At the right end of a switchgear lineup the last side sheet has openings meant for a further panel. This cover closes the rear part of that side and is what visitors see. Datum: the side's outer face is x 0, outward positive; y runs back from the front face, z up from the floor.

- Area to cover: y 665 to 1,415, z 0 to 1,907. Another cover adjoins at y 665.
- The side's flat face ends at y 1,410 and z 1,900, in bends of 5 mm outer radius. The roof flap on top, z 1,905 to 1,907, ends 0.5 mm inside x 0; its edge has a notch 58 mm long at y 1,170, for a lifting eye.
- Openings behind it: y 810 to 1,200 by z 1,390 to 1,830, and 44 × 24 at y 1,335, z 47. They lead to live 12 kV bars, so the cover must keep out a wire of 1 mm (IP4X) and be earthed. An M6 thread for the further panel, at y 1,345, z 800, is free for use until that panel comes.
- Rivet heads stand 4 mm out of the side.
- M6 threads in the side at (y, z): (688, 325), (688, 1,050), (688, 1,765), (1,370, 105), (1,370, 980), (1,370, 1,835). They take stock shoulder screws: shoulder 8 × 16, head 13 across.
- 30 mm of room beside the side sheet.
- Indoors, wiped clean; 200 needed a year.

A flat sheet would lie on the rivet heads, so the cover is a pan 20 mm deep whose rim meets the side at the front and the bottom. The rim also stiffens a face of 750 × 1,910 mm in only 2 mm steel. It is punched, folded, welded at its corners and powder coated, which suits 200 a year and a visible surface.

The screws' shoulders are 16 mm long and the pan is 20 mm deep. Each hole therefore sits in a dimple 4 mm deep, which brings the sheet just under the head. The shoulder seats on the side, so tightening can't dish the cover.

Holes of 10 mm round the 8 mm shoulders leave 1 mm all round for errors between holes up to 1.8 m apart, and the 13 mm heads still hide them. The front edge stops 0.5 mm short of the seam.

Plain rims at the top and rear wouldn't keep out a 1 mm wire. The top one would pass 1.1 mm from the roof flap, and 4.4 mm from the side at the eye's notch; at the rear, the play in the holes would let the gap reach 1.4 mm. Both rims therefore end in a return lip of 15 mm, folded flat against the side. The lips overlap the side's flat face by 5 mm at the top and 10 mm at the rear, of which the play can take 1 mm.

Corners cut back for folding would stay open by 3.5 mm. The blank is therefore cut so that the rims meet there; the corners and the ends of the lips are welded shut and ground before coating.

The cover touches the side and the screws only through its powder coat, so they don't earth it. An M6 stud is therefore welded inside, at y 1,345, z 700, and masked from the powder. A 6 mm² earth lead, 300 mm long, runs from there to the free thread in the side, 100 mm higher. It can be connected before the cover is screwed on, and is too short to reach an opening if one end comes loose.

The model, in FreeCAD:

```python
"""Right rear cover."""

import FreeCAD as App
import Part
from FreeCAD import Vector

COVER_T = 2
LIP = 15  # returned from the top and rear rims, flat against the side
DIMPLE = (16, 4, 10)  # across, deep, hole: ISO 273 coarse for the 8 shoulder of an end cover screw, whose head hides it
DEPTH = 1415
END_DEPTH, END_SEAM, END_TOP = 20, 665, 1910
END_SCREWS_REAR = [(688, 325), (688, 1050), (688, 1765), (1370, 105), (1370, 980), (1370, 1835)]
EARTH_STUD = (6, 12, 1345, 700)  # M6 weld stud, masked from the powder: across, long, y, z
X = Vector(1, 0, 0)


def bent_block(low, high, radius):
    """A block from corner to corner, rounded where the sheet is bent: all round the face, and at the top and rear lips."""
    size, middle = high - low, (low + high) * 0.5
    block = Part.makeBox(size.x, size.y, size.z, low)
    bends = []
    for line in block.Edges:
        at = line.CenterOfMass - middle
        if at.x > 1 or (at.x < -1 and (at.y > 1 or at.z > 1)):
            bends.append(line)
    return block.makeFillet(radius, bends)


face = END_DEPTH - COVER_T
y0, y1 = END_SEAM + 0.5, DEPTH

# folded sheet with its corners welded shut: a bent block, open toward the side and hollowed to one thickness
low, high = Vector(0, y0, 0), Vector(END_DEPTH, y1, END_TOP)
wall = Vector(COVER_T, COVER_T, COVER_T)
opening = Part.makeBox(END_DEPTH / 2, y1 - y0 - COVER_T - LIP, END_TOP - COVER_T - LIP, Vector(0, y0 + COVER_T, COVER_T))
pan = bent_block(low, high, 2 * COVER_T).cut(opening).cut(bent_block(low + wall, high - wall, COVER_T))

across, long, stud_y, stud_z = EARTH_STUD
stud = Part.makeCylinder(across / 2, long, Vector(face, stud_y, stud_z), -X)

# the hollow in the outer face is the same shape as the dimple, one thickness further out
d, deep, hole = DIMPLE
dimples = [Part.makeCone(d / 2 + deep, d / 2, deep, Vector(face, y, z), -X) for y, z in END_SCREWS_REAR]
hollows = [Part.makeCone(d / 2 + deep, d / 2, deep, Vector(END_DEPTH, y, z), -X) for y, z in END_SCREWS_REAR]
holes = [Part.makeCylinder(hole / 2, END_DEPTH, Vector(0, y, z), X) for y, z in END_SCREWS_REAR]

cover = pan.multiFuse(dimples + [stud]).removeSplitter()
result = cover.cut(hollows).cut(holes).removeSplitter()
Part.show(result)
```
